The hood on top of a sewing arm needs its rear wall, which also props up the roof and carries the side panels.

The hood stands on an 8 mm cover plate. Taking that plate's top as datum, the roof's underside is at 226 mm. The two side panels are 2 mm sheet and lie 120 mm apart on their inner faces. Roof, cover plate and panels all get screwed to this wall and must come off separately for service. Four leads, the thickest 6 mm, come through at about 90 mm height on the centre line; one may have its plug on.

An air cylinder on the roof, 200 mm in front of this wall, normally pushes with 48 N. If its regulator fails that becomes 480 N. The roof is then pushed up at the cylinder. Another wall, 171 mm in front of this one, holds it down with about 560 N, and the roof presses down on this wall with about 80 N. 40 a year.

Four neighbours have to be screwed on from four sides, and that settles the thickness. A 10 mm plate takes M5 threads in its top and bottom edges and M4 threads in its sides, with 2.5 mm of metal left beside an M5. Folded sheet would need flanges with nuts on all four edges.

The plate is 120 mm wide and 226 mm high, the exact room between panels, cover plate and roof. Two M5 threads at top and two at bottom sit 36 mm either side of centre. Each side edge has two M4 threads, at 30 and 200 mm height, so the panels are held near both ends. The 80 N of a failed regulator is nothing to a plate of this section.

A 36 mm hole at 90 mm height passes the four leads with room for a small plug. Laser cutting gives the outline and the hole in one go; the edges are then drilled and tapped and the plate powder coated.

The part in build123d (millimetres):

```python
"""Hood end. The cover plate's top is at z = 240, so heights above it are z - 240; x runs through the plate's thickness, y across its width."""

import math
from build123d import *

def both(half, middle=0):
    return middle - half, middle + half


def grid(us, vs):
    return [(u, v) for u in us for v in vs]


def square(pitch, u=0, v=0):
    return grid(both(pitch / 2, u), both(pitch / 2, v))


def mid(span):
    return (span[0] + span[-1]) / 2


def size(span):
    return span[-1] - span[0]


METRIC = {3: (0.5, 3.4, 5.5, 2.5, 5.5, 2.4), 4: (0.7, 4.5, 7, 3, 7, 3.2), 5: (0.8, 5.5, 8.5, 4, 8, 4.7), 6: (1, 6.6, 10, 5, 10, 5.2),
          8: (1.25, 9, 13, 6, 13, 6.8), 10: (1.5, 11, 16, 8, 16, 8.4), 12: (1.75, 13.5, 18, 10, 18, 10.8), 16: (2, 17.5, 24, 14, 24, 14.8)}
SERVOS = {60: (50, 70, 5, 14, 30, 8), 80: (70, 90, 6, 19, 35, 10)}
ARM_HALF = 60
ARM_TOP = 232
TOP_COVER = 8
HOOD_TOP = 470
ROOF = 4
ROCKER_Z = 330
UPRIGHT, UPRIGHT_BOLTS, HOOD_SCREWS = 10, both(36), (270, 440)
HOOD_WAY = (-30, 400)
WAYS = {"+X": (1, 0, 0), "-X": (-1, 0, 0), "+Y": (0, 1, 0), "-Y": (0, -1, 0), "+Z": (0, 0, 1), "-Z": (0, 0, -1)}
DOWN = (Align.CENTER, Align.CENTER, Align.MAX)
CUT = Mode.SUBTRACT
AXIS = [(0, 0)]


def on(side, level, points=AXIS):
    """Places on the face that looks toward side, at that level; the points give the other two coordinates in x, y, z order."""
    k = "XYZ".index(side[1])
    return [Plane((*p[:k], level, *p[k:]), x_dir=(0, 1, 0) if k == 0 else (1, 0, 0), z_dir=WAYS[side]).location for p in points]


def block(xs, ys, zs, mode=Mode.ADD):
    with Locations((mid(xs), mid(ys), mid(zs))):
        Box(size(xs), size(ys), size(zs), mode=mode)


def bore(d, places, depth):
    with Locations(*places):
        Cylinder(d / 2, depth, align=DOWN, mode=CUT)


def drilled(d, places, depth):
    """A blind hole that ends in the drill's point."""
    bore(d, places, depth)
    with Locations(*[p * Pos(0, 0, -depth) for p in places]):
        Cone(0, d / 2, d / 2 / math.tan(math.radians(59)), align=DOWN, mode=CUT)


def tapped(m, places, depth):
    """A blind thread; the core hole runs on under it."""
    bore(m, places, depth)
    drilled(round(m - METRIC[m][0] + 0.001, 1), places, depth + 2.5 * METRIC[m][0])


def flange_holes(frame, u=0, v=0):
    return square(SERVOS[frame][1] / math.sqrt(2), u, v)


with_motor = False

zs = (ARM_TOP + TOP_COVER, HOOD_TOP - ROOF)
with BuildPart() as piece:
    block(both(UPRIGHT / 2), both(ARM_HALF), zs)
    bore(SERVOS[60][0] if with_motor else 36, on("+X", UPRIGHT / 2, [(0, ROCKER_Z)]), UPRIGHT)
    if with_motor:
        bore(5, on("+X", UPRIGHT / 2, flange_holes(60, 0, ROCKER_Z)), UPRIGHT)
        bore(20, on("+X", UPRIGHT / 2, [HOOD_WAY]), UPRIGHT)
    tapped(5, on("-Z", zs[0], grid([0], UPRIGHT_BOLTS)) + on("+Z", zs[1], grid([0], UPRIGHT_BOLTS)), 10)
    tapped(4, on("-Y", -ARM_HALF, grid([0], HOOD_SCREWS)) + on("+Y", ARM_HALF, grid([0], HOOD_SCREWS)), 10)

result = piece.part
```
